- Closes the underside of the pleated covers over a bridge's guide rails and ball screw, against spray from a cutting jet below.
- Datum: the cast-iron bridge's front face and its underside at mid-span. Eight M5 threads lie in that face, 9 mm above the underside, at ±250, ±750, ±1250 and ±1320 mm from the middle.
- End plates stand at ±1392 mm.
- The covers' front is 125 mm from the face, and their lower edge 27 mm above the underside. They open and fold along the whole length.
- A carriage passes above, from 53 mm over the underside. Its column passes in front, from 135 mm off the face.
- Load: two covers of 1.4 kg, if they sag, and wet garnet.
- Temperature may change by 30 K.
- 60 a year, one on each machine.

Between the covers and the passing carriage there is room for thin sheet only. I bend 2 mm stainless 304 into a floor with a flange down the bridge's face and a lip up in front.

The floor's top lies 3 mm under the covers' edge. The lip stands 3 mm in front of them and overlaps them by 23 mm, so spray has no straight way in. It also stiffens the free edge over 2782 mm. The carriage clears the lip by 3 mm above, and its column by 5 mm in front.

Stainless grows more than iron: about 6 µm/m·K x 1.07 m x 30 K = 0.19 mm between an inner and an outermost screw. A 5.5 mm hole gives an M5 only 0.25 mm a side, which leaves almost nothing for errors in drilling. So only the two holes at ±250 mm are round and place the tray. The other six are slots, 2 mm longer.

The tray is too long to tumble. Its edges are broken by hand before painting.

CAD program (FreeCAD, mm):

```python
"""Bellows tray.

x = 0 is the bridge's middle, and y = 0 its front face, with the covers toward -y. z = 0 is the shop's floor: the bridge's underside at mid-span is at z = 1285.
"""

import FreeCAD as App
import Part
from FreeCAD import Vector

X, Y = Vector(1, 0, 0), Vector(0, 1, 0)
SIDES = (1, -1)  # right, left
CLEAR = {3: 3.4, 4: 4.5, 5: 5.5, 6: 6.6, 8: 9, 10: 11, 12: 13.5}
EDGE_BREAK = 0.3  # filed by hand on the cut edges of sheets, weldments and castings that are too large to tumble
BRIDGE_X = 1392
BRIDGE_Z0 = 1285
TRAY_T, TRAY_BEND, TRAY_Y, TRAY_Z, TRAY_LIP, TRAY_SCREW_Z = 2, 3, -130, 1307, 1335, 1294
TRAY_HOLE_X, TRAY_SLOT_XS, TRAY_SLOT = 250, (750, 1250, 1320), 2  # two round holes place the tray; the outer screws stand in slots that are so much longer


def long_hole(d, depth, spot, along, stretch):
    """A slot with round ends, whose centres lie the vector stretch apart."""
    a, b = spot - stretch * 0.5, spot + stretch * 0.5
    tip = Vector(stretch).normalize() * (d / 2)
    side = along.cross(stretch).normalize() * (d / 2)
    wire = Part.Wire([
        Part.makeLine(a + side, b + side),
        Part.Arc(b + side, b + tip, b - side).toShape(),
        Part.makeLine(b - side, a - side),
        Part.Arc(a - side, a - tip, a + side).toShape(),
    ])
    return Part.Face(wire).extrude(along * depth)


def outline(points):
    """A polygon of (y, z) or (y, z, corner radius), with square corners."""
    corners = [Vector(0, p[0], p[1]) for p in points]
    arcs = []
    for i, p in enumerate(points):
        radius = p[2] if len(p) > 2 else 0
        corner = corners[i]
        back = (corners[i - 1] - corner).normalize() * radius
        ahead = (corners[(i + 1) % len(corners)] - corner).normalize() * radius
        middle = corner + (back + ahead) * (1 - 0.5 ** 0.5)
        arcs.append((corner + back, middle, corner + ahead, radius))
    edges = []
    for i, (start, middle, end, radius) in enumerate(arcs):
        if radius:
            edges.append(Part.Arc(start, middle, end).toShape())
        edges.append(Part.makeLine(end, arcs[(i + 1) % len(arcs)][0]))
    return Part.Face(Part.Wire(edges))


# The section of the bent sheet
section = outline([
    (TRAY_Y, TRAY_LIP),
    (TRAY_Y, TRAY_Z, TRAY_BEND + TRAY_T),
    (-TRAY_T, TRAY_Z, TRAY_BEND),
    (-TRAY_T, BRIDGE_Z0),
    (0, BRIDGE_Z0),
    (0, TRAY_Z + TRAY_T, TRAY_BEND + TRAY_T),
    (TRAY_Y + TRAY_T, TRAY_Z + TRAY_T, TRAY_BEND),
    (TRAY_Y + TRAY_T, TRAY_LIP),
])
part = section.translated(X * (1 - BRIDGE_X)).extrude(X * (2 * (BRIDGE_X - 1)))

# Chamfers the cut edges that are longer than the wall's thickness: round both ends and along both lips
cut_edges = []
for e in part.Edges:
    c = e.CenterOfMass
    at_end = abs(c.x) > BRIDGE_X - 1.01
    at_lip = c.z > TRAY_LIP - 0.01 or c.z < BRIDGE_Z0 + 0.01
    if e.Length > TRAY_T + EDGE_BREAK and (at_end or at_lip):
        cut_edges.append(e)
part = part.makeChamfer(EDGE_BREAK, cut_edges)

holes = [Part.makeCylinder(CLEAR[5] / 2, TRAY_T, Vector(s * TRAY_HOLE_X, -TRAY_T, TRAY_SCREW_Z), Y) for s in SIDES]
holes += [
    long_hole(CLEAR[5], TRAY_T, Vector(s * x, -TRAY_T, TRAY_SCREW_Z), Y, X * TRAY_SLOT)
    for s in SIDES for x in TRAY_SLOT_XS
]

result = part.cut(holes)
Part.show(result)
```
